- Upper tie of a two-blade folding propeller. The blades' roots lie between it and a hub plate below.
- Each blade turns about a bolt with a 10 mm shoulder; the bolts stand 90 mm apart, 45 mm either side of the motor's axis.
- At 2,250 rpm each blade pulls its bolt outward with 0.22 kg x 0.29 m x (236 rad/s)² = 3.5 kN. The pull acts 7.7 mm above the hub plate.
- Under the cap, a 28 mm thrust washer round each bolt needs full support.
- Four screws fix the hub to the motor, at 12.5 mm along and 21.7 mm across from the axis, with 10.5 mm heads. They must come out with the propeller still in one piece.
- Outdoors; 240 a year.

Without an upper tie each bolt is a cantilever. 3.5 kN on 7.7 mm is 27 N·m, or about 275 MPa in a 10 mm shoulder, at every start and stop. A cap over both bolts holds their upper ends, and the two blades' pulls cancel within it.

The shape is a plain slot form with 16 mm end radii. It covers the 28 mm washers with 2 mm to spare. Its straight sides pass the screw heads with 0.4 mm of clearance, so a key reaches all four and the propeller lifts off whole.

At 6 mm thick, the section beside a bolt hole is 22 x 6 mm. Even if the cap took a blade's whole pull, that is 27 MPa, or about 110 at the hole's edge (a factor of about 4, since the bolt pulls on the hole itself), which is low for starts and stops in 7075-T6. The outline is laser-cut. The holes are then reamed to 10.03 mm, because loose bolts would let the blades shift and spoil the balance.

The part in build123d (millimetres):

```python
"""Hub cap."""

from typing import NamedTuple
from build123d import *

HUB_CAP_T = 6
HUB_CAP_R = 16
PIVOT_R = 45
PIVOT_D = 10
PITCH = {3: 0.5, 4: 0.7, 5: 0.8, 6: 1, 8: 1.25, 10: 1.5}
UP = (Align.CENTER, Align.CENTER, Align.MIN)
Z = Vector(0, 0, 1)


class Drilled(NamedTuple):
    """A hole from its mouth. kind: drill, flat (bottom), ream, tap, or blind (tapped, and drilled two pitches deeper)."""
    at: tuple
    along: Vector
    d: float
    depth: float
    kind: str = "drill"
    lead: float = 0  # chamfer at the mouth


def drill(holes):
    for h in holes:
        with Locations(Plane(h.at, z_dir=h.along)):
            Cylinder(h.d / 2, h.depth, align=UP, mode=Mode.SUBTRACT)
            if h.kind == "blind":
                Cylinder((h.d - PITCH[h.d]) / 2, h.depth + 2 * PITCH[h.d], align=UP, mode=Mode.SUBTRACT)
            if h.lead:
                Cone(h.d / 2 + h.lead, h.d / 2, h.lead, align=UP, mode=Mode.SUBTRACT)


PIVOTS = [(s * PIVOT_R, 0) for s in (1, -1)]
HUB_CAP_HOLES = [Drilled((*p, HUB_CAP_T), -Z, PIVOT_D + 0.03, HUB_CAP_T, "ream") for p in PIVOTS]

with BuildPart() as cap:
    with BuildSketch():
        SlotCenterToCenter(2 * PIVOT_R, 2 * HUB_CAP_R)
    extrude(amount=HUB_CAP_T)
    drill(HUB_CAP_HOLES)

result = cap.part
```
